A bright metallic rim frames the lit call button on a desk robot's forehead and lines the hole in its shell. Heights are taken along the button's axis from the shell's skin. The hole is 9.7 mm wide in a curved wall 2.4 mm thick. Inside the rim stands a blue light ring, 6.7 mm in diameter up to 0.5 mm above the skin, and 7.3 mm or slightly more from 0.4 mm below it; the ring's holder, screwed to the shell afterwards, has its flat face 4.35 mm below the skin. Fingers push here with up to about 5 N, thousands of times, and must not pull the rim out. 20,000 a year.

The rim needs a metal look on a tiny ring, so I mould it in plating-grade ABS and chrome it. It goes in from behind and needs no fastener of its own.

The body is 9.5 mm across, 0.1 mm clear of the hole all round; the hole's edge stays bare, and a fine gap shows there. A hidden flange 12 mm across lies between 2.9 and 4.3 mm below the skin. The wall is 2.4 mm thick on the axis, but it curves inward, and at the flange's edge its inner face is nearly 2.9 mm down. The light ring's holder closes in 0.05 mm behind the flange and traps it. Plating adds about 0.03 mm to each face, so it thickens the flange by 0.06 mm, more than that gap. All sizes here are therefore as plated, and the mould must leave 0.03 mm for the metal on every face.

The bore follows the light ring's step with 0.12 mm of play a side: 6.94 mm at the top and 7.54 mm below. The top stands 0.6 mm proud, just over the blue ring, and slopes down to height 0 so that a finger slides across it. The skin curves away from the axis, so at the hole's edge a step of 0.2 to 0.3 mm is left.

The model, in CadQuery:

```python
"""Button bezel."""

import cadquery as cq

BEZEL_R, BEZEL_H = 4.75, 0.6
RING_R = 3.35
BUTTON_PLAY = 0.12  # a side
RING_BASE_R, RING_STEP = 3.65, -0.4
BEZEL_FLANGE_R, BEZEL_FLANGE = 6, (-2.9, -4.3)

lip, bore = RING_R + BUTTON_PLAY, RING_BASE_R + BUTTON_PLAY
top, bottom = BEZEL_FLANGE

result = (
    cq.Workplane("XZ")
    .polyline([
        (lip, BEZEL_H), (lip + 0.4, BEZEL_H), (BEZEL_R - 0.05, 0), (BEZEL_R, top), (BEZEL_FLANGE_R, top), (BEZEL_FLANGE_R, bottom),
        (bore + 0.4, bottom), (bore + 0.05, bottom + 0.35), (bore, RING_STEP + 0.05), (lip, RING_STEP + 0.05),
    ])
    .close()
    .revolve(360, (0, 0, 0), (0, 1, 0))
)
```
